- Body of a small motor-driven slide. Four per machine: 80,000 a year.
- Datum: centre of its seat; x along the travel, z up.
- Stands on a base with 2.5 mm pins at (5, −8) and (−5, 8), true within 0.03 mm. One pin is diamond-shaped; pin and hole spacing may differ by 0.07 mm in all. M2 screws come from below at (−5, −8) and (5, 8).
- Carriage: 16 long, 22 wide, 8 high, centred at z = 8. It travels 2 mm each way and must then meet a hard stop.
- It runs on two 3 mm bars, 26 mm long, at y = ±5.5, z = 7, fixed at their ends.
- Motor on the +x end: axis z = 8, spigot 3.96 mm, M2 ears at y = ±9.5, flange 23.6 × 5 mm.
- A spring pushes the carriage from the −x end with up to 12 N.
- The load sits on the carriage at z = 12 and overhangs both ends. It is pulled with 2.25 N at z = 34.

Everything this frame does can be drawn as one U-section, so it is extruded in aluminium 6063-T6, sawn to 25 mm and drilled in a jig. At 80,000 a year that avoids milling altogether.

The U is 26 mm long, to match the bars, with 3 mm walls and floor. That leaves 20 mm inside for a 16 mm carriage, so the walls themselves stop it after 2 mm each way. The floor clears the carriage by 1 mm. The walls end at z = 11, 1 mm below the overhanging load.

Bar holes go through both walls in line and are reamed to 2.98 mm, so the bars press in. The motor's spigot has a 4 mm hole, and the 25 mm width takes its flange.

Pin holes are 2.52 mm, a sliding fit, in position within 0.04 mm. With the base's 0.03 that uses just the 0.07 mm allowed. The frame is anodised, with its fits masked.

The model, in CadQuery:

```python
"""Stage frame."""

import cadquery as cq

SIDES = (-1, 1)
STAGE_L = 26
STAGE_W = 25
STAGE_H = 11
STAGE_WALL = 3
STAGE_AXIS = 8
BAR_Y = 5.5
STAGE_SCREWS, STAGE_DOWELS = [(-5, -8), (5, 8)], [(5, -8), (-5, 8)]
DOWEL_D = 2.5
BAR_DROP = 1
MOTOR_EARS = 9.5

INNER = STAGE_L / 2 - STAGE_WALL
STAGE_SECTION = [
    (STAGE_L / 2, 0),
    (STAGE_L / 2, STAGE_H),
    (INNER, STAGE_H),
    (INNER, STAGE_WALL),
    (-INNER, STAGE_WALL),
    (-INNER, STAGE_H),
    (-STAGE_L / 2, STAGE_H),
    (-STAGE_L / 2, 0),
]

frame = (
    cq.Workplane("XZ", origin=(0, STAGE_W / 2, 0))
    .polyline(STAGE_SECTION)
    .close()
    .extrude(STAGE_W)
)
frame = frame.edges("|Y").filter(lambda e: 0.1 < e.Center().z < STAGE_H - 0.1).fillet(0.5)
frame = frame.edges("|Y and (<Z or >Z)").fillet(0.4)

# Bar holes through both walls; motor bore and its M2 screws in the +x wall
frame = (
    frame.copyWorkplane(cq.Workplane("YZ", origin=(STAGE_L / 2, 0, 0)))
    .pushPoints([(t * BAR_Y, STAGE_AXIS - BAR_DROP) for t in SIDES])
    .hole(2.98)
    .pushPoints([(0, STAGE_AXIS)])
    .hole(4, 5)
    .pushPoints([(s * MOTOR_EARS, STAGE_AXIS) for s in SIDES])
    .hole(2, 4)
)

# M2 screws and dowels through the floor
frame = (
    frame.copyWorkplane(cq.Workplane("XY", origin=(0, 0, STAGE_WALL)))
    .pushPoints(STAGE_SCREWS)
    .hole(2)
    .pushPoints(STAGE_DOWELS)
    .hole(DOWEL_D + 0.02)
)

result = frame
```
